- Holds both motors and gear trains of a two-wheel-drive toy car. Origin: on the axle at the car's middle; x to the tail, y up, z outward on the left. The right side is the same, turned 180° about x; mm.
- Motor: can Ø12 with flats 10 apart, 15 long, at (-20.6, 5.65); front z 7.7 with boss Ø5.
- Output shaft: Ø2.5 at (0, 0), inner end z 0.75.
- Gear pins: Ø1.5 at (-13.9, 2.6) from z 6, and at (-7.8, -2.2) from z 7.1. Gears' inner ends: z 8.85 and 11.2; output gear z 11.2.
- Covers: joint z 8.7; 2 x 8 screws at (-1.2, -10.2) and (-7, 10.2), reaching z 2.2. A lip on each, down to z 7.4, stands behind the other side's motor.
- Main board: underside y 16.5, 2 x 5 screws at x 2.5 and -17.1.
- Body floor: y -12.8.
- Loads: 8 N on each shaft's inner end; wheel torque 15 mN·m.
- Greased; 200,000 a year.

Gear centres on both sides depend on this piece, so one moulding holds both motors, all four gear pins and the shafts' inner ends. Acetal is chosen because it also serves as the bearing. Each shaft runs in a 2.58 mm bore, 2.9 mm long, where 8 N presses with about 1 MPa.

The motors lie one above the other with about 1.2 mm of wall between them. Each slides in from the side opposite its gears, up to a 1 mm front wall. The pocket's 0.6° draft ends 0.06 mm tight, so it grips the can without a screw while the car is put together. Acetal creeps, so from then on a lip on the other side's cover, 0.1 mm behind the can, keeps the motor in.

Posts carry the gears 0.15 mm clear of their ends. The output gear's post stops 0.4 mm lower, which leaves room for a gate mark there, and the shaft's foot takes the thrust on the web.

The outer walls below the gears taper from 1.23 mm at the web to 1.06 mm at the covers' joint. The injection mould parts in the car's middle plane, and one slide cores the board's screw posts.

CAD program (CadQuery, mm):

```python
"""Gearbox frame."""

import math
import cadquery as cq

DRAFT = 0.6  # degrees, on ribs, bosses and pockets
SLOPE = math.tan(math.radians(DRAFT))
FIT = 0.1
GRIP = 0.06  # interference of the light push fit that keeps the motors in while the car is put together
PILOT_D = 1.6
BOSS_D = 4.2
TYRE_R = 19
MODULE = 0.4
SHIFT = 0.4
STAGES = [(9, 27), (10, 28), (10, 30)]
CENTRES = [MODULE * ((small + large) / 2 + SHIFT) for small, large in STAGES]
MOTOR_Y, FIRST_ANGLE, SECOND_ANGLE = 5.65, math.radians(141), math.radians(196)  # the train zigzags, so that it passes by the solder tags of the other side's motor
SECOND = cq.Vector(math.cos(SECOND_ANGLE), math.sin(SECOND_ANGLE), 0) * CENTRES[2]
FIRST = SECOND + cq.Vector(math.cos(FIRST_ANGLE), math.sin(FIRST_ANGLE), 0) * CENTRES[1]
MOTOR_ANGLE = math.pi - math.asin((MOTOR_Y - FIRST.y) / CENTRES[0])
MOTOR_X = FIRST.x + CENTRES[0] * math.cos(MOTOR_ANGLE)
LEVELS = [9, 11.35, 13.7]
END_PLAY = 0.15
THRUST = 0.15
GATE_ROOM = 0.4
PIN_D = 1.5
FIRST_FOOT = 6
SECOND_FOOT = 7.1
GEAR_RUN = 0.08
SHAFT_D = 2.5
SHAFT_FOOT = 0.75
CAN_D = 12
CAN_FLAT = 10
CAN_FRONT = 7.7
CAN_BOSS_D = 5
FRAME_HALF = 8.7
BOX_WALL = 1.15
FIRST_R, SECOND_R, CHAMBER_R = [MODULE * (large / 2 + 2) for _, large in STAGES]  # room round each wheel
ROOMS = [(FIRST.x, FIRST.y, FIRST_R), (SECOND.x, SECOND.y, SECOND_R), (0, 0, CHAMBER_R)]
BLOCK_X, BLOCK_Y = CAN_D / 2 + 1.35, MOTOR_Y + CAN_FLAT / 2 + 1.35
INNER_BEARING = 2.9
EARS = [(-1.2, -10.2), (-7, 10.2)]
EAR_CORE = (-6.2, 6.4)
BOARD_POSTS = [(2.5, CHAMBER_R + 0.1), (MOTOR_X + 3.5, BLOCK_Y - 0.5)]  # x, and height of the foot
BOARD_T = 1
MAIN_Z = 35.5
BOARD_SCREW = 5
POST_TOP = MAIN_Z - TYRE_R


def rib(x0, x1, y0, y1, tip, root):
    """A drafted block along z, with these sizes at its tip."""
    grow = 2 * SLOPE * abs(tip - root)
    plane = cq.Plane(((x0 + x1) / 2, (y0 + y1) / 2, root), (1, 0, 0), (0, 0, tip - root))
    return (
        cq.Workplane(plane)
        .rect(abs(x1 - x0) + grow, abs(y1 - y0) + grow)
        .extrude(abs(tip - root), taper=DRAFT)
    )


def boss(x, y, d, tip, root):
    """A drafted post or core pin along z, with this diameter at its tip."""
    tall = abs(tip - root)
    post = cq.Solid.makeCone(
        d / 2 + SLOPE * tall, d / 2, tall, cq.Vector(x, y, root), cq.Vector(0, 0, tip - root)
    )
    return cq.Workplane(obj=post)


def bore(x, y, d, mouth, floor, lead=0.3, narrows=0.0):
    """A hole along z with a lead-in at its mouth; it is straight unless its radius narrows toward the floor."""
    deep = abs(mouth - floor)
    return (
        cq.Workplane(cq.Plane((x, y, mouth), (1, 0, 0), (0, mouth - floor, 0)))
        .polyline([(0, 0), (d / 2 + lead, 0), (d / 2, lead), (d / 2 - narrows, deep), (0, deep)])
        .close()
        .revolve(360, (0, 0), (0, 1))
    )


def pilot(x, y, mouth, floor):
    """The drafted hole for a thread-forming screw, with a lead-in."""
    return bore(x, y, PILOT_D + 0.06, mouth, floor, narrows=SLOPE * abs(mouth - floor))


def rounds(circles, grow, root, tip):
    """Drafted cylinders along z on (x, y, radius) circles, that much larger at their root."""
    solid = cq.Workplane()
    for x, y, radius in circles:
        solid = solid.union(boss(x, y, 2 * (radius + grow - SLOPE * abs(tip - root)), tip, root))
    return solid


def bar(a, b, wide, z=0):
    """A round-ended outline between two points."""
    dx, dy = b[0] - a[0], b[1] - a[1]
    return cq.Workplane(origin=((a[0] + b[0]) / 2, (a[1] + b[1]) / 2, z)).slot2D(
        math.hypot(dx, dy) + wide, wide, math.degrees(math.atan2(dy, dx))
    )


def motor_pocket():
    """For the motor that drives this side: it goes in from the other side, up to a front wall, and the last 3 mm of the taper grip it."""
    deep = CAN_FRONT + FRAME_HALF
    grow = SLOPE * deep - GRIP / 2
    r, y = CAN_D / 2 + grow, CAN_FLAT / 2 + grow
    x = math.sqrt(r**2 - y**2)
    return (
        cq.Workplane(origin=(MOTOR_X, MOTOR_Y, -FRAME_HALF))
        .moveTo(-x, -y)
        .lineTo(x, -y)
        .threePointArc((r, 0), (x, y))
        .lineTo(-x, y)
        .threePointArc((-r, 0), (-x, -y))
        .close()
        .extrude(deep, taper=DRAFT)
        .union(bore(MOTOR_X, MOTOR_Y, CAN_BOSS_D + FIT, CAN_FRONT, FRAME_HALF))
    )


def post_hole(x, foot):
    floor = min(foot + 1.2, POST_TOP - BOARD_SCREW + BOARD_T - 0.55)
    return pilot(x, 0, POST_TOP, floor).rotate((0, 0, 0), (1, 0, 0), -90)


web, seat = SHAFT_FOOT - END_PLAY, LEVELS[1] - THRUST - END_PLAY
mouth = seat - GATE_ROOM  # the shaft's post stops short of the output gear's gate; the shaft's foot bears on the web
first, second = [room[:2] for room in ROOMS[:2]]

hollow = rounds(ROOMS, 0, FRAME_HALF, web).cut(
    rib(MOTOR_X - BLOCK_X, MOTOR_X + BLOCK_X - 0.2, -BLOCK_Y, BLOCK_Y, FRAME_HALF, 0)
)

# the motors' block
block = (
    cq.Workplane(origin=(MOTOR_X, 0, 0))
    .placeSketch(cq.Sketch().rect(2 * BLOCK_X, 2 * BLOCK_Y).vertices().fillet(3.5))
    .extrude(FRAME_HALF, taper=DRAFT)
)

half = (
    rounds(ROOMS, BOX_WALL, 0, FRAME_HALF)
    .union(rounds([(x, -y, r) for x, y, r in ROOMS[:2]], BOX_WALL, 0, web))  # this side of the floor of the other half
    .union(block)
    .union(bar(*EARS, BOSS_D + 0.2).extrude(FRAME_HALF, taper=DRAFT))  # screw bosses
    .cut(hollow)
    .union(boss(0, 0, SHAFT_D + 2.4, mouth, web))
    .union(boss(*second, 3.3, seat, web))
    .union(boss(*first, 3.4, FRAME_HALF, web))
)
for a, b in ((first, second), (second, (0, 0)), ((0, 0), (CHAMBER_R, 0))):
    half = half.union(bar(a, b, 1.15, web).extrude(FRAME_HALF - 1 - web, taper=DRAFT))
half = (
    half.cut(bore(0, 0, SHAFT_D + GEAR_RUN + 0.32, mouth, web + INNER_BEARING, 0.2, narrows=0.08))
    .cut(bore(0, 0, SHAFT_D + GEAR_RUN, web + INNER_BEARING, web, 0.08))
    .cut(boss(*first, 1.05, web, FIRST_FOOT))
    .cut(boss(*second, 1.05, web, SECOND_FOOT))
    .cut(bore(*first, PIN_D + 0.02, FRAME_HALF, FIRST_FOOT, 0.1))
    .cut(bore(*second, PIN_D + 0.04, seat, SECOND_FOOT, 0.2, narrows=0.02))
)
for x, y in EARS:
    half = half.cut(pilot(x, y, FRAME_HALF, 2 * web))
half = half.cut(boss(*EAR_CORE, 2, web, FRAME_HALF))  # cores out the thick place between the wheels' rooms

frame = half.union(half.rotate((0, 0, 0), (1, 0, 0), 180))
for x, foot in BOARD_POSTS:
    frame = frame.union(boss(x, 0, BOSS_D, POST_TOP, foot).rotate((0, 0, 0), (1, 0, 0), -90))
    frame = frame.cut(post_hole(x, foot))
for side in (-1, 1):  # backs the board's sockets
    frame = frame.union(
        rib(MOTOR_X - 3.7, MOTOR_X - 2.5, BLOCK_Y - 0.5, POST_TOP - 0.1, side * (FRAME_HALF - 0.3), 0)
    )
frame = frame.cut(motor_pocket()).cut(motor_pocket().rotate((0, 0, 0), (1, 0, 0), 180))

result = frame
```
